The user lifts the dirt bin out of a robot vacuum by a handle that folds flat on the bin's cover. Design that handle.

Datum: the hinge axis, 2.15 above the cover's top face; y points back from the bin's front. Two lugs on the cover leave 68.6 between them. Each holds a fixed 1.5 mm steel pin that reaches inward to x ±29.2. The cover extends 61 ahead of the axis. A round dish in it, 37 across and 3 deep, is centred 25 ahead, for a fingertip. A lid closes over all this and leaves 4.5 above the cover's face.

The handle must start with one fingertip, stand up at 90° and go no further. The full bin weighs about 0.2 kg; allow 10 N for a sharp tug. Dust, and rinsing under the tap. 100,000 a year.

With only 4.5 mm under the lid, the handle has to be a plate, not a bow. It is 2.1 thick, 68 wide and reaches 47 ahead of the hinge, with a well-rounded front.

A 32 mm hole lies over the cover's dish. Its edge leans 25° and widens downward, so a fingertip in the dish hooks under the rim. In front of the hole a bridge 6 wide remains. A 10 N tug at its middle gives at most 10 x 32 / 4 = 80 N mm, or about 6 MPa with the handle upright and 18 if it is tugged while still flat.

Eyes of 4.2 diameter carry the pins in blind holes of 1.65, 5.2 deep. Each eye has a square heel. It points up when the handle is folded; at 90° it lies flat on the cover and stops the swing.

ABS suits this load and rinsing. The injection mould parts at hinge height, and two slides core the pin holes.

CAD program (CadQuery, mm):

```python
"""Bin handle, folded flat. The hinge axis, the brief's datum, lies at y = 29, z = 57.95 here."""

import math

import cadquery as cq

SIDES = (1, -1)  # left, right
BIN_COVER_Z1 = 55.8
HANDLE_W, HANDLE_Y0, HANDLE_Y, HANDLE_Z, HANDLE_R, HANDLE_PIN_D = 68.0, -18.0, 29.0, BIN_COVER_Z1 + 2.15, 2.1, 1.5
FINGER_Y, FINGER_D = 4.0, 32.0


low, half = HANDLE_Z - HANDLE_R, HANDLE_W / 2
handle = (
    cq.Workplane("XY", origin=(0, HANDLE_Y0, low))
    .box(HANDLE_W, HANDLE_Y - HANDLE_Y0, HANDLE_R, centered=(True, False, False))
    .edges("|Z and <Y")
    .fillet(half - 1)
)

for side in SIDES:
    eye = (
        cq.Workplane("YZ", origin=(side * half, 0, 0))
        .moveTo(HANDLE_Y, HANDLE_Z + HANDLE_R)
        .lineTo(HANDLE_Y + HANDLE_R, HANDLE_Z + HANDLE_R)  # its heel stops it upright
        .lineTo(HANDLE_Y + HANDLE_R, HANDLE_Z)
        .threePointArc(
            (HANDLE_Y - HANDLE_R * math.sqrt(0.5), HANDLE_Z - HANDLE_R * math.sqrt(0.5)),
            (HANDLE_Y, HANDLE_Z + HANDLE_R),
        )
        .close()
        .extrude(-side * 7)
    )
    pin_hole = (
        cq.Workplane("YZ", origin=(side * (half + 1), HANDLE_Y, HANDLE_Z))
        .circle((HANDLE_PIN_D + 0.15) / 2)
        .extrude(-side * 6.2)
    )
    handle = handle.union(eye).cut(pin_hole)

# widens downward, for the finger to hook
finger_h = HANDLE_R + 0.2
finger = cq.Solid.makeCone(
    FINGER_D / 2,
    FINGER_D / 2 - finger_h * math.tan(math.radians(25)),
    finger_h,
    pnt=cq.Vector(0, FINGER_Y, low - 0.1),
)
handle = handle.cut(cq.Workplane(obj=finger))

result = handle
```
